- A battery cage hangs under a field vehicle. This member closes its lower end on one side and carries half the weight of two 21 kg batteries.
- Datum: the member's middle, at the level of its underside.
- It spans between two upright posts of 25 mm square steel tube, whose facing sides are 215 mm to the left and right. Its underside is flush with their lower ends.
- Four upright threaded steel bosses, 16 mm in diameter and 25 mm long, sit in it at 56 and 184 mm each side of the middle. The battery floors are bolted up against them from below.
- The floors' upturned ends stand 16.5 mm from the member's centreline.
- Load: bumps of 3 g.
- Mud and water reach it from all sides.
- 200 a year.

Half of two batteries is 206 N at rest and 618 N at 3 g, spread over four bosses. Taken as simply supported over 430 mm, the member sees 29 N m between the inner bosses.

Sawn 25 × 25 × 2 mm box tube in S235 suits the neighbours. It is as high as the bosses are long, so they end flush on both faces, and as wide as the posts. Its half-width of 12.5 mm leaves 4 mm to the floors' ends.

Four 16 mm holes go through top and bottom for the bosses. They cost most of the flange: without help from the boss, about 550 mm³ of section modulus remains, and the stress is 53 MPa. The bosses carry the bolts' pull through the tube, so its thin walls aren't crushed. The length is 430 mm, cut square for welding.

CAD program (build123d, mm):

```python
"""Cage cross. It is drawn along z from the centre of one end, with y up; the brief's datum lies at (0, -POST / 2, CROSS_L / 2)."""

from build123d import *

SIDES = (-1, 1)
TUBE_WALL, TUBE_R = 2, 3
CRUSH_HOLE = 16
RAIL = 30
RAIL_X = 225
HALF_W = RAIL_X + RAIL / 2
POST = 25
CAGE_X = HALF_W - POST / 2
FLOOR_BOLT_X = 64
BATTERY_X = 120
Y = Vector(0, 1, 0)
Z = Vector(0, 0, 1)
CUT, BASE = Mode.SUBTRACT, (Align.CENTER, Align.CENTER, Align.MIN)


def frame(at, z=Z, x=None):
    return Plane(origin=at, z_dir=z, x_dir=x).location


def rod(d, at, way, length, mode=Mode.ADD):
    with Locations(frame(at, way)):
        Cylinder(d / 2, length, align=BASE, mode=mode)


def bore(d, at, way, length):
    rod(d, at, way, length, CUT)


def box_tube(w, h, length, wall=TUBE_WALL):
    r = TUBE_R * wall / TUBE_WALL
    with BuildSketch() as section:
        RectangleRounded(w, h, r)
        RectangleRounded(w - 2 * wall, h - 2 * wall, r - wall, mode=CUT)
    extrude(section.sketch, amount=length)


BOSS_X, CROSS_L = [s * BATTERY_X + t * FLOOR_BOLT_X for s in SIDES for t in SIDES], 2 * CAGE_X - POST

with BuildPart() as cross:
    box_tube(POST, POST, CROSS_L)
    for x in BOSS_X:
        bore(CRUSH_HOLE, (0, -POST / 2, CROSS_L / 2 + x), Y, POST)

result = cross.part
```
